Four of these hold a welding table above its feet and set its height, so 200 are made a year. Measured from the foot's top face, the table's underside lies 62 mm up, and it must be adjustable by 4 mm either way. The foot is an 8 mm steel plate tapped M16 through, with free space below, and an 8 mm lock nut sits on it. The table is a 10 mm plate held by a countersunk M10 x 25 screw from above. One post may carry the full 2,220 N. Hot spatter and grinding dust fall around it, and the fitter needs some way to turn it.

Height adjustment and support can be one piece: a pillar with a threaded stud, turned from bar in a single part. Stainless 303 cuts freely and needs no coat, which would spoil a thread that has to turn.

The pillar is 24 mm in diameter and 49 mm long. At mid height its shoulder stands 13 mm above the foot, 5 mm over the lock nut, so it can go down 4 mm; the nut then still holds on 5 mm of thread. The stud is 28 mm long and ends 7 mm below the foot, so it can rise 4 mm and still fill the foot's thread.

A relief of 13.2 mm diameter lets the thread run out. It is the weakest section: 2,220 N on 137 mm² is 16 MPa.

The top is tapped M10, 18 mm deep, for the 15 mm of screw that passes the table. A 6 mm cross hole, 14 mm above the shoulder, takes a tommy bar and stays clear of the tapped hole.

The model, in OpenSCAD:

```openscad
// Table post. z = 0 is its shoulder, 13 mm above the foot's top face at mid height, and z points up to the table.

$fn = 96;

PITCH = 1.5;  // M10
THIN_NUT_H = 8;  // ISO 4035, M16
LEAD_IN = 0.5;
FRAME_TOP = 932;
DECK_T = 3;
DECK_TOP = FRAME_TOP + DECK_T;
TABLE_T = 10;
TABLE_TOP = 1018;
TABLE_POST_D = 24;
TABLE_POST_THREAD = 16;
TABLE_POST_STUD = 28;
TABLE_POST_RELIEF = 4;
POST_FOOT_T = 8;
POST_PAD_T = 3;
POST_FOOT_Z = DECK_TOP + POST_PAD_T;
POST_SEAT = POST_FOOT_Z + POST_FOOT_T + THIN_NUT_H + TABLE_POST_RELIEF + 1;
TABLE_POST_L = TABLE_TOP - TABLE_T - POST_SEAT;
eps = 1;

// A tapped hole down from z = 0; depth is that of the thread.
module tapped(d, depth, pitch) {
    drill_r = (d - pitch) / 2;
    drill_depth = depth + 2 * pitch;
    rotate_extrude()
        polygon([
            [0, eps],
            [d / 2, eps],
            [d / 2, -depth],
            [drill_r, -depth],
            [drill_r, -drill_depth],
            [0, -drill_depth - 0.6 * drill_r]
        ]);
}

module table_post_section() {
    r = TABLE_POST_D / 2;
    thread = TABLE_POST_THREAD / 2;
    c = 1.4;
    polygon([
        [0, -TABLE_POST_STUD],
        [thread - c, -TABLE_POST_STUD],
        [thread, -TABLE_POST_STUD + c],
        [thread, -TABLE_POST_RELIEF],
        [thread - c, -TABLE_POST_RELIEF],
        [thread - c, 0],
        [r - LEAD_IN, 0],
        [r, LEAD_IN],
        [r, TABLE_POST_L - LEAD_IN],
        [r - LEAD_IN, TABLE_POST_L],
        [0, TABLE_POST_L]
    ]);
}

module table_post_holes() {
    translate([0, 0, TABLE_POST_L])
        tapped(10, 18, PITCH);
    // tommy bar hole
    translate([0, 0, 14])
        rotate([0, 90, 0])
            cylinder(d = 6, h = TABLE_POST_D + 2 * eps, center = true);
}

difference() {
    rotate_extrude()
        table_post_section();
    table_post_holes();
}
```
